A drone carries an aerosol can on each side; this part holds one under the body. Datum: the centre of the can's shoulder.

- Can: 65 mm across, 157, 178 or 195 mm long, 0.45 kg, leaning 20 degrees with its top inboard. It goes in from outboard.
- Body plate: level, underside 42 mm above the datum, with 4.5 mm holes 26 and 42 mm inboard, 11 mm to each side.
- Valve adapter: 36 mm across, its flat top 34 mm up the can's axis, with a 12 mm spigot 4 mm high.
- Foot: a metal angle, 16 mm wide and 6 mm thick. Its 75 mm upright stands 0.5 mm off the can's inboard side. One M4 × 30 screw holds it, always 135 mm down the can.

A jack in the foot presses the can upward with 50 N. A 12 mm strap goes round can and holder. 40 a year, outdoors.

The leaning head, the can's hollow and a channel for the foot would take several set-ups to mill, and 40 a year don't pay for a mould. Powder-printed PA12 makes them in one piece.

The jack's 50 N runs up the can into the head and back down the spine, about 45 mm away: 2.3 N m, all the time. So the spine is a round, hollow section 39 mm wide, with a 25 mm bore and 3.5 mm of wall at its back. A 12 mm hole at the bottom lets the powder out.

The foot's upright sits in a channel 16.5 mm wide, which stops it twisting. A 10 mm post across the hollow takes its screw, so tightening doesn't crush the wall.

In the head, a slot 12.6 mm wide and open to the outside lets the adapter's spigot slide in. Four 5.6 mm holes, 10 mm deep, take brass M4 inserts. That is what the usual M4 insert, melted in, wants: a 5 mm hole would be 0.6 mm too narrow, and the melt would well up under the body plate.

CAD program (CadQuery, mm):

```python
"""Can holder. Its origin is the centre of the can's shoulder; z runs up the leaning can, and x points outboard."""

import cadquery as cq

HUB_Z = 870  # height of the arms' plane in the drone's own frame
PLATE_T = 2
M4_CLEAR = 4.5
CLAMP_H = 18
BELLY_Z = HUB_Z - CLAMP_H - PLATE_T
CAN_AT, CAN_LEAN = (154, 0, 808), 20  # middle of the right can's shoulder
CAN_D, CAN_L = 65, 178
CAN_LENGTHS = (157, CAN_L, 195)  # the heel has a hole for each; the first and last are the 400 and 500 ml cans of FEA 214
ADAPTER_TOP = 34
SPIGOT_D = 12
SPIGOT_H = 4
SPIGOT_PLAY = 0.6
SPINE_X, SPINE_R, SPINE_FRONT, SPINE_END, SPINE_BORE = -45, 20, -27, -184, 25
HEEL_L, HEEL_W, HEEL_T, HEEL_GAP, HEEL_PLAY = 75, 16, 6, 2, 0.5  # an angle in a channel of the spine; its foot reaches under both sides of the can's rim
HEEL_X = -CAN_D / 2 - HEEL_PLAY - HEEL_T
HEEL_SCREW_Z, HEEL_SCREW_L = -135, 30
HEAD = [(SPINE_FRONT, -10), (-58, -10), (-66, 4), (-75, 13), (-75, 28), (-46, 43)]
HOLDER_PAD, HOLDER_SCREWS = (102, 152), [(x, y) for x in (112, 128) for y in (-11, 11)]
CAN_STRAP_Z, CAN_STRAP_W = -88, 12
SIGNS = (-1, 1)

CAN_FRAME = cq.Location(CAN_AT, (0, 1, 0), -CAN_LEAN)  # z runs up the right can


def on_can(x, y, z):
    """A place of the product, seen from the right can."""
    return CAN_FRAME.inverse * cq.Location((x, y, z))


HEEL_HOLES = [HEEL_SCREW_Z + length + HEEL_GAP + HEEL_T for length in CAN_LENGTHS]  # above the heel's underside
HEEL_SEAT_X, HEEL_WALL = HEEL_X + HEEL_T - HEEL_SCREW_L, 3
CHANNEL_L = HEEL_SCREW_Z - HEEL_HOLES[0] + HEEL_L + 2 - SPINE_END

pad = [(p[0], p[2]) for p in (on_can(x, 0, BELLY_Z).toTuple()[0] for x in HOLDER_PAD)]
head = (
    cq.Workplane("XZ")
    .polyline([*HEAD, *pad, (pad[1][0], ADAPTER_TOP), (SPINE_FRONT, ADAPTER_TOP)])
    .close()
    .extrude(SPINE_R, both=True)
    .edges(cq.selectors.BoxSelector((-80, -1, 0), (-40, 1, 50)))
    .fillet(9)
)
head = (
    head.edges()
    .filter(
        lambda e: abs(abs(e.Center().y) - SPINE_R) < 0.01
        and e.Center().x < pad[0][0] - 1
        and e.Center().z > HEAD[0][1] + 1
    )
    .fillet(6)
)

spine = (
    cq.Workplane(origin=(SPINE_X, 0, SPINE_END))
    .circle(SPINE_R - 0.5)
    .extrude(12 - SPINE_END)
    .union(
        cq.Workplane(origin=(SPINE_X, 0, SPINE_END)).box(
            SPINE_FRONT - SPINE_X, 2 * SPINE_R - 1, 12 - SPINE_END, centered=(False, True, False)
        )
    )
)
can = cq.Workplane(origin=(0, 0, SPINE_END)).circle(CAN_D / 2).extrude(ADAPTER_TOP - SPINE_END)
bore = cq.Workplane(origin=(SPINE_X - 3.5, 0, 4 - CAN_L)).circle(SPINE_BORE / 2).extrude(CAN_L + 18)
holder = spine.union(head).cut(can).cut(bore)

channel_walls = cq.Workplane(origin=(HEEL_X - HEEL_WALL, 0, SPINE_END)).box(
    HEEL_WALL + HEEL_T, HEEL_W + 2 * HEEL_WALL, CHANNEL_L + HEEL_WALL, centered=(False, True, False)
)
channel = cq.Workplane(origin=(HEEL_X, 0, SPINE_END)).box(
    CAN_D / 2, HEEL_W + HEEL_PLAY, CHANNEL_L, centered=(False, True, False)
)
holder = holder.union(channel_walls).cut(channel)

heel_seat = cq.Workplane("YZ", origin=(HEEL_SEAT_X, 0, HEEL_SCREW_Z))
holder = (
    holder.union(heel_seat.circle(5).extrude(HEEL_X - HEEL_SEAT_X))  # a post across the hollow bears the heel's screw
    .cut(heel_seat.circle(4).extrude(-SPINE_R))
    .cut(heel_seat.circle(M4_CLEAR / 2).extrude(HEEL_SCREW_L))
)

drain = cq.Workplane(origin=(SPINE_X - 8, 0, SPINE_END)).circle(6).extrude(4 - CAN_L - SPINE_END)  # lets the powder out
flutes = (
    cq.Workplane(origin=(0, 0, CAN_STRAP_Z - CAN_STRAP_W))
    .pushPoints([(SPINE_X + 6, k * SPINE_R) for k in SIGNS])
    .circle(3.5)
    .extrude(-CAN_L)
)
spigot_slot = (
    cq.Workplane(origin=(10, 0, ADAPTER_TOP))
    .slot2D(20 + SPIGOT_D + SPIGOT_PLAY, SPIGOT_D + SPIGOT_PLAY)
    .extrude(SPIGOT_H + SPIGOT_PLAY)
)  # the adapter's spigot slides in here
insert_holes = (
    cq.Workplane(cq.Plane(on_can(0, 0, BELLY_Z)))
    .pushPoints(HOLDER_SCREWS)
    .circle(2.8)
    .extrude(-10)
)  # for M4 inserts, melted in
holder = holder.cut(drain).cut(flutes).cut(spigot_slot).cut(insert_holes)

result = holder
```
